Base of a round 3.2 kg robot vacuum; 60,000 a year. Datum: floor under centre, front -y, mm.
- Belly z12; radius 168, in front 159 with the rim below z24.
- 2.9 screws: cover (±46,-120), (±84,-60), (±153,24), (±80,128), z62; wheel hoods (±149.8,2), (±149.8,-43), (±100.7,30), z46; fan (91.7,113.8), (75.5,53.5), (136.5,72.7), z48; battery cover (±32,-111.5), (±32,-61.5), from below, z14.
- 2.2 screws: board (±50,-72), (±50,-101), z59.5; brush drive (-109,-105), (-80,-76), (-79,-120), z27.8; pump (-105.5,84), (-74.5,84), z22; UV board (±41,25), z20; spigot (-60.5,34), z20; bumper guides (±62,-124.4), (±62,-119.6), z24.2; carrier clamps (±91.3,21.5), (±91.3,34.5), z35.5; cliff sensors (±33.5,-137), z27, and (±117,-70), z21.
- Battery 135×38×38 at (0,-86.5), from below, z14.
- Caster stem Ø5 at (0,-132), collar top z32.5.
- Brush-carrier trunnions Ø6 at (±91.3,28), z35.5. The carrier works through an opening x-93.5–103.5, y-47–14; its guard's three tongues, x-76–-42, -22–22 and 42–76, reach forward to y-59.5.
- Side brush's neck Ø11.2 at (-108,-84).
- Bumper: travel 3 to the rear; its tabs at x±62 end at y-113.5, z24.2–29.4, and its shoes slide at z24.2 on (±156.5,-14).
- Wheel wells x106–145, y-47–38.5.
- Bin 132 wide behind y40, underside z15.
- Mop hooks (±88,100), 10.3/16 long, springs Ø9 (±50,100).
- Wall sensor (-152,-27), z46.
- Cliff sensors 16×8 at (±33.5,-145), z21, and (±117,-62), z15.
- Speaker Ø28 at (92,-88).
- UV pane 70×12×1.5 at (0,25), z15; drip hose Ø3 at (-117,62).
- Fan duct's flange 45 wide at (68,79), from z50.5 up.
- Charging plates 18 wide, radius 169, 29° either side of rear, top z51; receivers at 39°, z38.

Nearly everything in the robot is located from this part, so it is one moulding, in PC-ABS for knocks. Each seat opens straight up or down, and the tool needs no slides.

- The floor is a 3 mm dish. Beyond radius 146 it slopes up, so that an edge slides under it.
- The battery bay is a box open below. Its roof at z 56 carries the board on posts only 3.5 high.
- Cover screws go in from below through eight hollow columns and bear under 3 mm tops.
- The tall fan and hood bosses are cored from both ends, which avoids thick sections.
- The brush carrier's trunnions lie in open half bearings, closed later by clamps, so no side core is needed.
- The front is cut back to radius 159 to let the bumper move.
- The two hook slots differ in length, 10.6 and 16.3, so the mop goes on one way only.

The part in FreeCAD (millimetres):

```python
"""Chassis."""

import FreeCAD as App
import Part
from FreeCAD import Vector
from math import cos, radians, sin, tan


def polar(radius, angle, origin=(0, 0)):
    return origin[0] + radius * cos(radians(angle)), origin[1] + radius * sin(radians(angle))


def both(*points):
    """Each point on the robot's left (+x), then on its right."""
    return [(side * x, y) for side in SIDES for x, y in points]


SIDES = (1, -1)
WALL = 2
THICK_WALL = 3
DRAFT = 0.6
PLAY = 0.25  # on the diameter of moulded running fits
SOFT_PRESS = 0.3
SCREW, SMALL_SCREW = 2.9, 2.2  # thread-forming, ISO 7049
BOSS = {SCREW: 6.5, SMALL_SCREW: 5}
PILOT = {SCREW: 2.3, SMALL_SCREW: 1.75}
CLEAR = {SCREW: 3.2, SMALL_SCREW: 2.5}
SKIRT_Z = 28
SKIRT_END_Y = 14
WINDOW_Y = -27
BELLY_Z, BELLY_R = 12, 146
FLOOR_Z = BELLY_Z + THICK_WALL
CHASSIS_R, CHASSIS_FRONT_R, CHASSIS_FRONT_Z = 167.6, 159, 24
COLUMNS, COLUMN_Z = both((46, -120), (84, -60), (153, 24), (80, 128)), 62
BATTERY_Y = -86.5
BATTERY_Z = 14
BAY_X = 68.2
BAY_HALF = 20
BAY_TOP_Z = 56
BATTERY_SCREWS = both((32, BATTERY_Y - 25), (32, BATTERY_Y + 25))
BATTERY_LEAD, BATTERY_HOLE = (62.5, BATTERY_Y), (10, 14)  # passes a JST VHR-3N plug
CLIFF_SIZE, CLIFF_EAR, CLIFF_EAR_Z = (16, 8, 10), Vector(0, -8, 0), 6
CLIFFS = [App.Placement(Vector(side * x, y, z), App.Rotation(Vector(0, 0, 1), turn))
          for side in SIDES for x, y, z, turn in ((33.5, -145, 21, 180), (117, -62, FLOOR_Z, 0))]  # the front pair leads the caster's roller by 20; the roller trails its stem by 7
SPEAKER_AT, SPEAKER_R = (92, -88), 14
UV_Y = 25
UV_Z = 20
UV_PANE = (70, 12, 1.5)
UV_SCREW_X = 41
PLATE_ANGLE = 29
PLATE_W = 18
PLATE_LUG_R = 169.3
PLATE_LUG_Z = 51
RECEIVER_ANGLE, RECEIVER_Z = 39, 36
WALL_LUG_X = (-154.5, -149.5)
BOARD_Z = 59.5
BOARD_SCREWS = both((50, -72), (50, -101))
BUMPER_TRAVEL = 3
GUIDE_X = 62
TAB_Z = (24.2, 29.4)
TAB_END_Y = -113.5
GUIDE_SCREW_Y = (-124.4, -119.6)
SHOE_PAD_X = (153, 160)
SHOE_PAD_Y = (-16, -12)
WHEEL_R = 35
WHEEL_STAGES = [(0.5, 12, 28), (0.6, 13, 38), (0.8, 12, 34), (0.8, 12, 38)]  # module, driver, follower: 61 to 1
ARM_L = sum(m * (a + b) / 2 for m, a, b in WHEEL_STAGES)
ARM_X = 128
ARM_TILT = 10
PIVOT_Z = polar(ARM_L, 180 - ARM_TILT, (0, WHEEL_R))[1]
WELL_X = (106.2, 144.5)
WELL_Y = (-47, 38.5)
HOOD_SCREWS = [(149.8, 2), (149.8, -43), (100.7, 30)]
CAP_X = 117
CASTER_Y = -132
CASTER_WELL_R = 20.5
STEM_D = 5
STEM_COLLAR_Z = (31, 32.5)
STEM_CLIP_Z = 45
ROLLER_Y = -15
HINGE_Y, HINGE_Z, TRUNNION_R, SADDLE_X, SADDLE_PITCH = 28, 35.5, 3, 91.3, 6.5
RAMP_Y = (-39.5, -43.5, -59.5)
RAMP_TONGUES = [(-76, -42), (-22, 22), (42, 76)]
ROLLER_OPENING = (-93.5, 103.5, -47, 14)
BRUSH_AT = (-108, -84)
BRUSH_CASE_Z = 18
BRUSH_DEPTH = 11.8
BRUSH_EARS = [(-1, -21), (28, 8), (29, -36)]
FAN_AT = (101, 79)
FAN_Z = (28, 52)
FAN_SCREWS = [polar(36, angle, FAN_AT) for angle in (105, 225, 350)]
DUCT_Z = (53, 67)
BIN_Y = (40, 166.5)
BAY_WALL_X = 66.3
BIN_STOP_Y = BIN_Y[0] + 0.2
BIN_STOP_Z = 26.5
VALVE_X = -54
VALVE_Z = 19.6
VALVE_D = 5
FILLER_X = 48
SPIGOT_SCREW = (VALVE_X - 6.5, BIN_Y[0] - 6)
SPIGOT_Z = 20
HOSE_D = 3
PUMP_AT = (-90, 84)
PUMP_SCREW_X = 15.5
PUMP_Z = 22
DRIP_AT = (-117, 62)
MOP_Z = (4, 6)
MOP_HOOK_X = 88
MOP_HOOK_Y = 100
MOP_HOOK_L = (10.3, 16)
MOP_SPRINGS, MOP_SEAT_Z = both((50, MOP_HOOK_Y)), BELLY_Z + 0.8
MOP_SPRING = dict(wire=0.5, outer=9, active_coils=3, free_length=11.3, fitted_length=MOP_SEAT_Z - MOP_Z[1], ends="closed")  # 1.3 N each: 3.4 N on the pad with its weight


def rect(x0, x1, y0, y1, r=0):
    """An outline is a list of rectangles (x0, x1, y0, y1, r) and discs (x, y, r)."""
    return [(min(x0, x1), max(x0, x1), min(y0, y1), max(y0, y1), r)]


def rects(w, h, centres=((0, 0),), r=0):
    return [(x - w / 2, x + w / 2, y - h / 2, y + h / 2, r) for x, y in centres]


def discs(r, centres=((0, 0),)):
    return [(x, y, r) for x, y in centres]


def rect_wire(x0, x1, y0, y1, r, z, inset=0):
    x0, x1, y0, y1 = x0 + inset, x1 - inset, y0 + inset, y1 - inset
    if not r:
        return Part.makePolygon([Vector(x0, y0, z), Vector(x1, y0, z), Vector(x1, y1, z), Vector(x0, y1, z), Vector(x0, y0, z)])
    r -= inset
    up = Vector(0, 0, 1)
    return Part.Wire([
        Part.makeLine(Vector(x0 + r, y0, z), Vector(x1 - r, y0, z)),
        Part.makeCircle(r, Vector(x1 - r, y0 + r, z), up, 270, 360),
        Part.makeLine(Vector(x1, y0 + r, z), Vector(x1, y1 - r, z)),
        Part.makeCircle(r, Vector(x1 - r, y1 - r, z), up, 0, 90),
        Part.makeLine(Vector(x1 - r, y1, z), Vector(x0 + r, y1, z)),
        Part.makeCircle(r, Vector(x0 + r, y1 - r, z), up, 90, 180),
        Part.makeLine(Vector(x0, y1 - r, z), Vector(x0, y0 + r, z)),
        Part.makeCircle(r, Vector(x0 + r, y0 + r, z), up, 180, 270),
    ])


def prism(outline, start, end, lean=DRAFT):
    """The solids of the outline, drawn at height start and extruded to end; they narrow toward end by the draft."""
    height = abs(end - start)
    inset = height * tan(radians(lean))
    way = Vector(0, 0, 1 if end > start else -1)
    solids = []
    for item in outline:
        if len(item) == 3:
            x, y, r = item
            if lean:
                solids.append(Part.makeCone(r, r - inset, height, Vector(x, y, start), way))
            else:
                solids.append(Part.makeCylinder(r, height, Vector(x, y, start), way))
        else:
            solids.append(Part.makeLoft([rect_wire(*item, start), rect_wire(*item, end, inset)], True, True))
    return solids


def frame(outer, inner, start, end, lean=DRAFT):
    """A prism with an opening, whose walls get thinner toward end."""
    return [prism(outer, start, end, lean)[0].cut(prism(inner, start, end, -lean))]


def add(solids):
    global chassis
    chassis = chassis.fuse(solids).removeSplitter()


def remove(solids):
    global chassis
    chassis = chassis.cut(solids).removeSplitter()


def pad(outline, start, end, lean=DRAFT):
    add(prism(outline, start, end, lean))


def pocket(outline, start, end, lean=DRAFT):
    remove(prism(outline, start, end, lean))


def hole(outline, start, end):
    """Through a thin wall, or a small seat: no draft."""
    pocket(outline, start, end, 0)


def revolved(*corners):
    """The profile (r, z), revolved about the upright axis."""
    points = [Vector(r, 0, z) for r, z in corners]
    return Part.Face(Part.makePolygon(points + points[:1])).revolve(Vector(0, 0, 0), Vector(0, 0, 1), 360)


def pilots(points, mouth, end, screw):
    pocket(discs(PILOT[screw] / 2 + 0.03, points), mouth, end)


def bosses(points, root, tip, screw, floor=0.5):
    """Screw bosses with cored pilot holes, which end so far above the root."""
    pad(discs(BOSS[screw] / 2, points), tip, root, -DRAFT)
    pilots(points, tip, root + floor, screw)


def columns(points, foot, top):
    """Hollow columns; the screw goes in from below and bears under the top."""
    pad(discs(4.9, points), top, foot + 1, lean=-DRAFT)
    pocket(discs(3.2, points), top - THICK_WALL, foot - 1, lean=-DRAFT)
    hole(discs(CLEAR[SCREW] / 2, points), top - THICK_WALL, top)


def shifted(points, origin):
    return [(x + origin[0], y + origin[1]) for x, y in points]


def under_belly():
    """All that lies below the belly and its chamfer."""
    return revolved((0, 0), (0, BELLY_Z), (BELLY_R, BELLY_Z), (BELLY_R + 42, BELLY_Z + 32), (BELLY_R + 42, 0))


def around(angle, solids):
    """Turns what is drawn straight behind the centre to so many degrees left and right of it."""
    return [solid.rotated(Vector(0, 0, 0), Vector(0, 0, 1), -side * angle) for side in SIDES for solid in solids]


def battery_outline(grow):
    half = BAY_HALF + 1.6 + grow
    return rect(-BAY_X - 1.6 - grow, BAY_X + 1.6 + grow, BATTERY_Y - half, BATTERY_Y + half, 3 + grow) + discs(4.5 + grow, BATTERY_SCREWS)


root = BELLY_Z + 1

# Dish, cut back in front for the bumper
chassis = revolved((0, BELLY_Z), (CHASSIS_R, BELLY_Z), (CHASSIS_R, SKIRT_Z + 2),
                   (CHASSIS_R - 2.1, SKIRT_Z + 2), (BELLY_R - 0.8, FLOOR_Z), (0, FLOOR_Z))
pocket(rect(-180, 180, -180, SKIRT_END_Y + 1), 40, CHASSIS_FRONT_Z)
remove(frame(rect(-180, 180, -180, SKIRT_END_Y + 0.5), discs(CHASSIS_FRONT_R), BELLY_Z, CHASSIS_FRONT_Z, 0))

# Bay for the bin, with its stops
pocket(rect(-BAY_WALL_X - 1, BAY_WALL_X + 1, 100, 180), 40, FLOOR_Z)
remove(frame(rect(-BAY_WALL_X, BAY_WALL_X, 100, 180), discs(BELLY_R + 1.5), BELLY_Z, FLOOR_Z, 0))
rim = prism(discs(CHASSIS_R - 3), root, 60)[0]
add([wall.common(rim) for wall in prism(rects(2.6, 130, both((BAY_WALL_X + 1.3, BIN_Y[0] + 62.6))), root, 60)])
pocket(rects(20, 52, [(BAY_WALL_X, FAN_AT[1])]), 61, DUCT_Z[0] - 5)
for inner, outer in ((FILLER_X + 7, BAY_WALL_X + 1), (VALVE_X + 8, -BAY_WALL_X - 1)):
    pad(rect(inner, outer, BIN_STOP_Y - 2.8, BIN_STOP_Y), root, BIN_STOP_Z)
pocket(rects(5, 8, [(VALVE_X, BIN_Y[0])]), VALVE_Z - 2.5, BIN_STOP_Z, lean=-DRAFT)
pocket(rects(VALVE_D + 3, 2, [(VALVE_X, BIN_STOP_Y + 0.2)]), FLOOR_Z, BIN_STOP_Z, lean=-DRAFT)

# Wheel wells
for side in SIDES:
    add(frame(rect(side * (WELL_X[0] - 2.3), side * (WELL_X[1] + 2.3), WELL_Y[0], WELL_Y[1] + 2.3),
              rect(side * WELL_X[0], side * WELL_X[1], -60, WELL_Y[1]), root, PIVOT_Z))
    hole(rect(side * (WELL_X[0] + 0.3), side * (WELL_X[1] - 0.3), WELL_Y[0] - 9, WELL_Y[1] - 0.3, 1)
         + rect(side * ARM_X, side * (WELL_X[1] - 0.3), WELL_Y[0] - 10.5, WELL_Y[0], 1), BELLY_Z, SKIRT_Z)
webs = [(WELL_X[1] + 3.2 if x > CAP_X else WELL_X[0] - 3.2, y) for x, y in [*HOOD_SCREWS, COLUMNS[2]]]
pad(rects(4, BOSS[SCREW] - 0.5, both(*webs)), PIVOT_Z, root, lean=-DRAFT)
bosses(both(*HOOD_SCREWS), root, PIVOT_Z, SCREW, floor=21)
pocket(discs(1.7, both(*HOOD_SCREWS)), BELLY_Z, root + 19)

# Battery bay, open below, and the posts of the main board on its roof
pad(battery_outline(WALL), root, FLOOR_Z + WALL)
pad(rects(2 * BAY_X + 4.6, 2 * BAY_HALF + 4.6, [(0, BATTERY_Y)], 4), root, BAY_TOP_Z)
pad(discs(BOSS[SCREW] / 2, BATTERY_SCREWS), 25, root, lean=-DRAFT)
pad(discs(BOSS[SMALL_SCREW] / 2, BOARD_SCREWS), BOARD_Z, BAY_TOP_Z - 1, lean=-DRAFT)
pad(rects(2.2, 3.4, both((GUIDE_X, TAB_END_Y + BUMPER_TRAVEL + 1.55))), root, TAB_Z[1])  # the bumper's rear stops
hole(battery_outline(0), BELLY_Z, BATTERY_Z)
pocket(rects(2 * BAY_X, 2 * BAY_HALF, [(0, BATTERY_Y)], 1.7), BELLY_Z, BAY_TOP_Z - WALL)
pilots(BATTERY_SCREWS, BATTERY_Z, 23.5, SCREW)
pilots(BOARD_SCREWS, BOARD_Z, BAY_TOP_Z - 3, SMALL_SCREW)
pocket(rects(*BATTERY_HOLE, [BATTERY_LEAD], 1), BAY_TOP_Z - 3, BOARD_Z)

# Caster well and stem bearing
pad(discs(CASTER_WELL_R + 2.4, [(0, CASTER_Y)]), root, STEM_COLLAR_Z[1] + THICK_WALL)
pad(rect(-7.5, 7.5, CASTER_Y + CASTER_WELL_R - 1, BATTERY_Y - BAY_HALF - 1), BATTERY_Z + 0.5, STEM_COLLAR_Z[1] + THICK_WALL)
pad(discs(4.8, [(0, CASTER_Y)]), STEM_COLLAR_Z[1], STEM_CLIP_Z - 0.2)
pocket(discs(CASTER_WELL_R, [(0, CASTER_Y)]), BELLY_Z, STEM_COLLAR_Z[1])
pocket(discs(STEM_D / 2 + 0.1, [(0, CASTER_Y)]), STEM_CLIP_Z, STEM_COLLAR_Z[1], lean=-DRAFT)

# Roller opening and the saddles of its carrier
opening = rect(*ROLLER_OPENING, 2)
for left, right in RAMP_TONGUES:
    opening += rect(left - 1, right + 1, RAMP_Y[2] - 2, ROLLER_Y, 1)
hole(opening, BELLY_Z, FLOOR_Z)
saddles = both((SADDLE_X, HINGE_Y - SADDLE_PITCH), (SADDLE_X, HINGE_Y + SADDLE_PITCH))
pad(rects(2.6, 2 * SADDLE_PITCH, both((SADDLE_X, HINGE_Y))), root, HINGE_Z)
bosses(saddles, root, HINGE_Z, SMALL_SCREW, floor=13)
remove(Part.makeCylinder(TRUNNION_R + PLAY / 2, 2 * (SADDLE_X + 3), Vector(-SADDLE_X - 3, HINGE_Y, HINGE_Z), Vector(1, 0, 0)))

# Bumper rails, guide bosses, and the pads under its shoes
pad(rects(1.8, 26, both((GUIDE_X - 7, -128), (GUIDE_X + 7, -128))) + rects(1.6, 18, both((GUIDE_X, -135))), root, TAB_Z[0])
bosses(both(*[(GUIDE_X, y) for y in GUIDE_SCREW_Y]), root, TAB_Z[0], SMALL_SCREW, floor=2)
for side in SIDES:
    pad(rect(*[side * x for x in SHOE_PAD_X], *SHOE_PAD_Y), TAB_Z[0], root, lean=-DRAFT)

# Cliff sensor pockets and windows
for place in CLIFFS:
    x, y, z = place.Base.x, place.Base.y, place.Base.z
    ear = place.multVec(CLIFF_EAR)
    pad(rects(CLIFF_SIZE[0] + 3.8, CLIFF_SIZE[1] + 3.8, [(x, y)], 1), root, z + CLIFF_EAR_Z)
    pocket(rects(CLIFF_SIZE[0] + 0.2, CLIFF_SIZE[1] + 0.2, [(x, y)]), z, z + CLIFF_EAR_Z, lean=-DRAFT)
    bosses([(ear.x, ear.y)], root, z + CLIFF_EAR_Z, SMALL_SCREW, floor=z - root + 0.2)
    pocket(rects(12, 5, [(x, y)], 1), z, BELLY_Z, lean=-DRAFT)

# Side brush drive
bosses(shifted(BRUSH_EARS, BRUSH_AT), root, BRUSH_CASE_Z + BRUSH_DEPTH - WALL, SMALL_SCREW, floor=7)
hole(discs(5.8, [BRUSH_AT]), BELLY_Z, FLOOR_Z + 1)

# Speaker seat and sound holes
add(frame(discs(SPEAKER_R + 1.7, [SPEAKER_AT]), discs(SPEAKER_R + 0.1, [SPEAKER_AT]), root, FLOOR_Z + 6))
add(frame(discs(SPEAKER_R + 1, [SPEAKER_AT]), discs(SPEAKER_R - 1.5, [SPEAKER_AT]), root, FLOOR_Z + WALL))
hole(discs(1.25, [SPEAKER_AT] + [polar(6.5, 60 * k, SPEAKER_AT) for k in range(6)]), BELLY_Z, FLOOR_Z)

# Ultraviolet window and the posts of its board
add(frame(rects(UV_PANE[0] + 3.6, UV_PANE[1] + 3.6, [(0, UV_Y)], 1),
          rects(UV_PANE[0] + 1, UV_PANE[1] + 1, [(0, UV_Y)]), root, FLOOR_Z + UV_PANE[2]))
hole(rects(UV_PANE[0] - 6, UV_PANE[1] - 5, [(0, UV_Y)], 2), BELLY_Z, FLOOR_Z)
bosses(both((UV_SCREW_X, UV_Y)), root, UV_Z, SMALL_SCREW, floor=0.6)

# Fan, pump and spigot posts, socket for the drip hose, slots for the mop's hooks and seats for its springs
bosses([SPIGOT_SCREW], root, SPIGOT_Z, SMALL_SCREW, floor=1)
bosses(FAN_SCREWS, root, FAN_Z[1] - 4, SCREW, floor=22)
pocket(discs(1.7, FAN_SCREWS), BELLY_Z, root + 20)
bosses(shifted(both((PUMP_SCREW_X, 0)), PUMP_AT), root, PUMP_Z, SMALL_SCREW, floor=0.6)
pad(discs(2.8, [DRIP_AT]), root, FLOOR_Z + 6)
pocket(discs((HOSE_D - SOFT_PRESS) / 2, [DRIP_AT]), FLOOR_Z, FLOOR_Z + 6, lean=-DRAFT)
hole(discs(0.7, [DRIP_AT]), BELLY_Z, FLOOR_Z)
for side, length in zip(SIDES, MOP_HOOK_L):
    hole(rects(4, length + 0.3, [(side * MOP_HOOK_X, MOP_HOOK_Y)]), BELLY_Z, FLOOR_Z)
hole(discs(MOP_SPRING["outer"] / 2 + 0.3, MOP_SPRINGS), BELLY_Z, MOP_SEAT_Z)

# Lugs for the charging plates, the docking receivers and the wall sensor
add(around(PLATE_ANGLE, prism(rect(-PLATE_W / 2, PLATE_W / 2, PLATE_LUG_R - 2.4, PLATE_LUG_R), PLATE_LUG_Z, SKIRT_Z, lean=-DRAFT)))
add(around(RECEIVER_ANGLE, prism(rect(-1.1, 1.1, 158, 165), RECEIVER_Z + 2, root, lean=-DRAFT)))
pad(rect(*WALL_LUG_X, WINDOW_Y - 1, WINDOW_Y + 1), PIVOT_Z, root, lean=-DRAFT)

# Columns for the top cover, and floor ribs
columns(COLUMNS, BELLY_Z, COLUMN_Z)
pad(rects(32, 1.6, both((88.5, 43))), root, FLOOR_Z + 5)
remove(under_belly())

result = chassis
Part.show(result)
```
